- A level plate in which a robot's cargo tub hangs. It also ties the tops of two bulkheads together. 50 a year.
- Datum: the tub's middle; x forward, y sideways.
- Tub: 356 × 276 mm with 35 mm corners and a 2 mm radius under its rim, which is 14 mm wide. Loaded, it weighs 12 kg.
- Bulkhead faces stand at x = ±190, with flanges leading away from the tub. M4 threads at x = ±204, y = ±60 and ±135.
- The body shell is screwed down from above with M4 at x = −130, −10 and 178, y = ±166.
- Four feet of the shell, 24 mm wide, pass downward at x = 30 and 110 and reach in to y = ±163.
- Tail ribs hang from 3.5 mm screws at x = −224, y = ±120.
- The shell's inside leaves 185 mm to each side. On its way down, the shell's rear wheel fairings pass the plate at y = ±178, and its lower edge, just ahead of them at x = −88, at about ±174.

This is a flat frame with many holes, so I cut it by laser from 2 mm 5052 sheet; it needs no bends.

The opening is 362 × 282 mm, 3 mm larger than the tub all round, which clears the radius under the rim. The rim then rests on 11 mm of plate. At front and rear the opening's edge lies only 9 mm inside the bulkheads, so the stiff rim passes the tub's weight almost straight into them.

The side strips are 33 mm wide. Notches 30 mm wide let the shell's feet down and leave 19 mm of strip.

The plate reaches 174 mm to each side. That clears the fairings by 4 mm, but leaves the shell's lower edge no play just ahead of them. The shell's flanks are joined only at the nose, so they must be spread by hand a few millimetres there as the shell comes down.

The shell's screws need threads that 2 mm sheet can't hold, so six 5.4 mm holes take M4 clinch nuts. The eight bulkhead screws have 4.5 mm holes, and the rib screws 4 mm.

The model, in CadQuery:

```python
"""Deck. Drawn in the robot's coordinates: the tub's middle lies at x = -70, y = 0, and the plate's underside at z = 530."""

import cadquery as cq

SIDES = (1, -1)  # left, right
CLEARANCE = {3: 3.4, 4: 4.5, 5: 5.5, 6: 6.6}
CLINCH_HOLE = {3: 4.2, 4: 5.4, 5: 6.4, 6: 8.7}
TAPPING_CLEARANCE = 4
SHEET = 2
FLOOR_Y = 150
REAR_HOOP_X = -260
FRONT_HOOP_X = 120
HOOP_Y = 160
DECK_Z, DECK_Y, DECK_REAR_X, DECK_FRONT_X = 530, 174, -305, 144
TUB_X = (REAR_HOOP_X + FRONT_HOOP_X) / 2
TUB_L = 356
TUB_W = 276
TUB_CORNER = 35
TUB_ROOT = 2
FOOT_XS = (-40, 40)
FOOT_W = 24
SILL_XS = (-200, -80, 108)
SILL_SCREW_Y = 166
TAIL_RIB_Y = 120
RIB_TOP_X = -294


def rounded_block(centres, length, width, corner):
    """Blocks as thick as the sheet, with rounded upright edges."""
    return (
        cq.Workplane("XY", origin=(0, 0, DECK_Z))
        .pushPoints(centres)
        .rect(length, width)
        .extrude(SHEET)
        .edges("|Z")
        .fillet(corner)
    )


def tub_outline(gap=0):
    return rounded_block([(TUB_X, 0)], TUB_L - 2 * gap, TUB_W - 2 * gap, TUB_CORNER - gap)


RIB_TOP_SCREWS = [(RIB_TOP_X, side * TAIL_RIB_Y) for side in SIDES]
SILL_SCREWS = [(x, side * SILL_SCREW_Y) for side in SIDES for x in SILL_XS]
DECK_SCREWS = [(x, y) for x in (REAR_HOOP_X - 14, FRONT_HOOP_X + 14) for y in (-135, -60, 60, 135)]

edge = [(DECK_REAR_X, DECK_Y - 40), (DECK_REAR_X + 40, DECK_Y), (FRONT_HOOP_X, DECK_Y), (DECK_FRONT_X, FLOOR_Y)]
feet = [(x, side * DECK_Y) for x in FOOT_XS for side in SIDES]

deck = (
    cq.Workplane("XY", origin=(0, 0, DECK_Z))
    .polyline([(x, -y) for x, y in edge] + edge[::-1])
    .close()
    .extrude(SHEET)
    .cut(rounded_block(feet, FOOT_W + 6, 2 * (DECK_Y - HOOP_Y), 3))  # the shell's feet pass here
    .cut(tub_outline(-TUB_ROOT - 1))
)
for screws, d in ((DECK_SCREWS, CLEARANCE[4]), (SILL_SCREWS, CLINCH_HOLE[4]), (RIB_TOP_SCREWS, TAPPING_CLEARANCE)):
    deck = deck.faces(">Z").workplane(origin=(0, 0, 0)).pushPoints(screws).hole(d)

result = deck
```
